This is the floor and drive carrier of a 245 g classroom robot, 1,000 a year, whose 73 mm square body has 5.1 mm bevels and its underside 11 mm above the table. From the table under the body's centre (x across, y rearward, z up), it carries two micro servos on their sides with axles at y 23, z 25 (cases 12.2 high from y 6.3 to 29.1, tails at x ±7.5, ears out to x ±25.9, 6.6 wheel hubs passing out through the sides), a clamp screwed down between them at y 17, a 12 mm steel ball centred at y −20.3, z 6 in a cage with screws 16.6 apart fore and aft, and two 14 × 36.8 line-sensor boards at x ±13.3, undersides at z 20.6, screwed at y −13.7, eyes at y −26.9. The shell above meets it at z 35.4 with a 33 mm catch per side, 1.4 thick and 5.3 deep with a 0.6 barb, and a 6 mm wide foot per side at y 23, from x ±30.5 to ±34.5, that reaches down to z 31 and bears a hand's load onto the servo's collar close to the wheel. Children press up to 50 N onto the ball or 44 N onto one wheel.

One piece has to place the wheels, ball and sensors relative to each other, so everything grows from a single floor. PLA printed floor down needs no moulds at this volume, and the bevels and windows need no support.

A solid-looking spine, 12.2 mm wide and 10.4 high, runs from the front to the servos. The ball bears round the mouth of a 6.7 mm countersink in it. The 4.6 mm bore behind makes the printer lay closed rings there, so 50 N meets solid plastic instead of infill.

The servos lie on 2 mm ribs, with blocks that stop them from sliding outward. The axle holes are 8.2 mm, which clears the hubs by 0.8 all round.

The 1.8 mm side walls are the springs for the catches above. The blocks just ahead of the servos therefore stop 2.6 mm short of the wall: 1.4 for the catch, 0.2 for play and 1 for movement. The front stops are 9 mm long and the rear ones 3.

The model, in CadQuery:

```python
"""Bottom shell."""

import itertools
import math
import cadquery as cq

CUBE = 73
BEVEL = 5.1  # all twelve edges; each corner is a hexagonal facet
WALL = 1.8
UNDER = 11  # ground clearance
BOTTOM_H = 24.4
HALF = CUBE / 2
FLAT = HALF - BEVEL
INNER = HALF - WALL
LOW_SEAM = UNDER + BOTTOM_H
FIT, LEAD_IN = 0.2, 0.4  # play between printed pieces, and the chamfer at the mouth of a seat
GRIP_L, GRIP_DEEP = 32.4, 1
GRIP_DOWN, GRIP_CORNER = 2.2, 1
CATCH_L = 33
CATCH_T = 1.4
CATCH_DROP = 5.3
BARB = 0.6
BARB_L = 20
BARB_AT = 2.4
BARB_LAND = 0.3
BARB_HOLD = 40  # the holding face leans this far from upright, so that a pull parts the shells
STOP_L, STOP_W, STOP_H = 3, 1.8, 2  # blocks at the ends of each catch
KEY_L = 9  # the bottom shell's front stops are this long: a middle shell that is turned round stands on them with its feet
WALL_SLIT = 1  # frees the bottom shell's wall, which is the lower catch's spring, from the servo's block
PILOT_D = 1.6
BOSS_D = 5
SHORT = 6
LONG = 8
TIP_ROOM, PILOT_SINK = 0.6, 0.3
TYRE_D = 50
AXLE_Y, AXLE_Z = 23, TYRE_D / 2
WHEEL_X = 37.2
SIDE_HOLE_D = 7.3
AXLE_HOLE_D = 8.2  # behind the wheel; clears the horn's hub by 0.8
SERVO_L, SERVO_W, SERVO_UP, SERVO_DOWN, SERVO_NOSE = 22.8, 12.2, 6.8, 15.9, 6.1
EAR_T = 2.5
COLLAR_H = 4
SPLINE_H = 3
SPLINE_TOP = SERVO_UP + COLLAR_H + SPLINE_H
EARS_X = WHEEL_X - SPLINE_TOP
SERVO_FRONT, SERVO_REAR = AXLE_Y + SERVO_NOSE - SERVO_L, AXLE_Y + SERVO_NOSE
SERVO_BED, SERVO_TOP = AXLE_Z - SERVO_W / 2, AXLE_Z + SERVO_W / 2
SERVO_RIBS, RIB_T = (13.5, 21), 2
EAR_BLOCK_TOP = SERVO_TOP - 1.5
BRACKET_T = 3
BRACKET_Y = 17
BRACKET_HALF = EARS_X - SERVO_DOWN - FIT / 2
BALL_Y = -20.3
CAGE_SCREWS = 16.6
SEAT_D, SEAT_ANGLE, SEAT_BORE = 6.7, 100, 4.6  # the ball bears all round in a countersink, on the solid wall of a bore through the spine
PCB_T = 1.6
FLOOR_HOLE_D, FLOOR_HOLE_PITCH, FLOOR_HOLE_DEEP = 2, 29, 11
LINE_X = 13.3
LINE_Z = UNDER + 9.6
LINE_W = 14
LINE_EYE_Y = -26.9
LINE_TRIM_Y = -20.8
LINE_SCREW_Y = -13.7
WINDOW_L, WINDOW_W, TRIM_HOLE_D, LAMP_SLOT_W, LAMP_SLOT_L, LAMP_OFF = 10.2, 4.9, 4.4, 2.1, 4.4, 5.4
RAIL_T, RAIL_TOP, RAIL_REAR, LEDGE_W, LEDGE_FRONT = 1.6, LINE_Z + 0.8, 1, 0.9, -16
PIN_ROOM = 2.2  # on the side of a board away from its socket, for the socket's pins
SIDES = (-1, 1)


def block(xs, ys, zs, lead_in=0):
    """A box between two values on each axis, with an optional chamfer round its top."""
    centre = (sum(xs) / 2, sum(ys) / 2, sum(zs) / 2)
    box = cq.Workplane("XY", origin=centre).box(abs(xs[1] - xs[0]), abs(ys[1] - ys[0]), abs(zs[1] - zs[0]))
    return box.faces(">Z").edges().chamfer(lead_in) if lead_in else box


def pilots(body, plane, places, depth):
    """Holes for thread-forming screws; the normal of the workplane points out of the holes."""
    return body.copyWorkplane(plane).pushPoints(places).cskHole(PILOT_D, PILOT_D + 2 * PILOT_SINK, 90, depth)


def both_sides(points):
    """The whole outline from its right half."""
    return [*points, *[(-u, v) for u, v in reversed(points)]]


def upright(y):
    """The plane across the robot at y, with x to the right and z up; its normal points forward."""
    return cq.Workplane("XZ", origin=(0, y, 0))


def faceted_cube(inset):
    """The body's skin, or the room inside it."""
    centre = cq.Vector(0, 0, UNDER + HALF)
    side = CUBE - 2 * inset
    cube = cq.Workplane("XY", origin=centre.toTuple()).box(side, side, side)
    for way in itertools.product((-1, 0, 1), repeat=3):
        axes = sum(map(abs, way))
        if axes > 1:
            reach = (CUBE - BEVEL if axes == 2 else 3 * FLAT) / math.sqrt(axes) - inset
            normal = cq.Vector(*way).normalized()
            facet = cq.Plane(centre + normal * reach, normal.cross(cq.Vector(0, 0, 1)), normal)
            cube = cube.cut(cq.Workplane(facet).rect(2 * CUBE, 2 * CUBE).extrude(CUBE))
    return cube


def add_keepers(body, seam, reach, front_stop=STOP_L):
    """On the shell below a seam: the lower half of each recess, a groove for the barb and a stop at each end of the catch."""
    lip, deep = seam - BARB_AT, reach + FIT / 2
    root = lip - deep / math.tan(math.radians(BARB_HOLD))
    groove = [(INNER, lip), (INNER + deep, root), (INNER + deep, root - BARB_LAND - FIT), (INNER, seam - CATCH_DROP)]
    recess = both_sides([(GRIP_L / 2 - GRIP_CORNER, seam - GRIP_DOWN), (GRIP_L / 2, seam - GRIP_DOWN + GRIP_CORNER), (GRIP_L / 2, seam + GRIP_DEEP)])
    stop = [(INNER, seam), (INNER - STOP_W, seam), (INNER - STOP_W, seam - STOP_H), (INNER, seam - STOP_H - STOP_W)]
    for s in SIDES:
        mouth = cq.Wire.makePolygon([cq.Vector(s * HALF, y, z) for y, z in recess], close=True)
        slant = cq.Vector(-s * GRIP_DEEP, 0, GRIP_DEEP)
        body = body.cut(cq.Workplane(obj=cq.Solid.extrudeLinear(mouth, [], slant)))
        body = body.cut(upright(0).polyline([(s * x, z) for x, z in groove]).close().extrude(BARB_L / 2 + 2 * FIT, both=True))
        for end, length in zip(SIDES, (front_stop, STOP_L)):
            body = body.union(
                upright(end * (CATCH_L / 2 + FIT)).polyline([(s * x, z) for x, z in stop]).close().extrude(-end * length)
            )
    return body


bay_in, bay_out = LINE_X - LINE_W / 2 - FIT, LINE_X + LINE_W / 2 + FIT
ear_face = EARS_X + EAR_T + FIT / 2

# spine, with the seat of the servo bracket and the servos' tails
bottom = block((-bay_in, bay_in), (-HALF, SERVO_FRONT - FIT), (UNDER, RAIL_TOP), LEAD_IN)
bottom = bottom.union(block((-BRACKET_HALF - RIB_T, BRACKET_HALF + RIB_T), (SERVO_FRONT - FIT, SERVO_REAR), (UNDER, SERVO_BED)))
for s in SIDES:
    # bay of a line sensor: outer rail, two ledges and the screw's boss on a cross rib
    bottom = bottom.union(block((s * bay_out, s * (bay_out + RAIL_T)), (-HALF, RAIL_REAR), (UNDER, RAIL_TOP), LEAD_IN))
    for x0, x1 in ((bay_in, bay_in + LEDGE_W), (bay_out - LEDGE_W, bay_out)):
        bottom = bottom.union(block((s * x0, s * x1), (LEDGE_FRONT, RAIL_REAR), (UNDER, LINE_Z)))
    bottom = bottom.union(
        block((s * bay_in, s * bay_out), (LINE_SCREW_Y - RAIL_T / 2, LINE_SCREW_Y + RAIL_T / 2), (UNDER, LINE_Z - PIN_ROOM))
    )
    bottom = bottom.union(
        cq.Workplane("XY", origin=(s * LINE_X, LINE_SCREW_Y, UNDER)).circle(BOSS_D / 2).extrude(LINE_Z - UNDER)
    )
    # servo bed, and the blocks that its ears and ends bear on
    for x in SERVO_RIBS:
        bottom = bottom.union(block((s * (x - RIB_T / 2), s * (x + RIB_T / 2)), (SERVO_FRONT - FIT, HALF), (UNDER, SERVO_BED)))
    bottom = bottom.union(
        block(
            (s * ear_face, s * (INNER - FIT - CATCH_T - WALL_SLIT)),
            (FIT - SERVO_FRONT, SERVO_FRONT - FIT),
            (UNDER, EAR_BLOCK_TOP),
            LEAD_IN,
        )
    )
    for end in SIDES:
        bottom = bottom.union(
            block((s * ear_face, s * HALF), (end * (SERVO_REAR + FIT), end * HALF), (UNDER, EAR_BLOCK_TOP), LEAD_IN)
        )

skin = faceted_cube(0)
bottom = bottom.intersect(skin).union(skin.cut(faceted_cube(WALL)))
bottom = bottom.intersect(block((-CUBE, CUBE), (-CUBE, CUBE), (0, LOW_SEAM)))
bottom = add_keepers(bottom, LOW_SEAM, BARB, KEY_L)

# axle holes at the rear, accessory holes at the front
for s in SIDES:
    for y, d in ((AXLE_Y, AXLE_HOLE_D), (-AXLE_Y, SIDE_HOLE_D)):
        bottom = bottom.cut(cq.Workplane("YZ", origin=(s * HALF, y, AXLE_Z)).circle(d / 2).extrude(-s * WALL))

# windows of the line sensors, their trimmers and lamps
floor = cq.Workplane("XY", origin=(0, 0, UNDER))
bottom = bottom.cut(floor.pushPoints([(s * LINE_X, LINE_EYE_Y) for s in SIDES]).rect(WINDOW_L, WINDOW_W).extrude(WALL))
floor = cq.Workplane("XY", origin=(0, 0, UNDER))
bottom = bottom.cut(floor.pushPoints([(s * LINE_X, LINE_TRIM_Y) for s in SIDES]).circle(TRIM_HOLE_D / 2).extrude(WALL))
lamps = [(s * LINE_X + t * LAMP_OFF, LINE_TRIM_Y) for s in SIDES for t in SIDES]
floor = cq.Workplane("XY", origin=(0, 0, UNDER))
bottom = bottom.cut(floor.pushPoints(lamps).slot2D(LAMP_SLOT_L, LAMP_SLOT_W, 90).extrude(WALL))
floor = cq.Workplane("XY", origin=(0, 0, UNDER))
bottom = bottom.cut(floor.rarray(FLOOR_HOLE_PITCH, 1, 3, 1).circle(FLOOR_HOLE_D / 2).extrude(FLOOR_HOLE_DEEP))

# the ball's thrust seat
underside = cq.Workplane("YX", origin=(0, BALL_Y, UNDER))  # looks down, with its x along the robot
bottom = (
    bottom.copyWorkplane(underside)
    .pushPoints([(0, 0)])
    .cskHole(SEAT_BORE, SEAT_D, SEAT_ANGLE, RAIL_TOP - UNDER)
)
bottom = pilots(bottom, underside, [(s * CAGE_SCREWS / 2, 0) for s in SIDES], FLOOR_HOLE_DEEP)
bottom = pilots(
    bottom,
    cq.Workplane("XY", origin=(0, 0, LINE_Z)),
    [(s * LINE_X, LINE_SCREW_Y) for s in SIDES],
    SHORT - PCB_T + TIP_ROOM,
)
bottom = pilots(bottom, cq.Workplane("XY", origin=(0, 0, SERVO_BED)), [(0, BRACKET_Y)], LONG - BRACKET_T + TIP_ROOM)

result = bottom
```
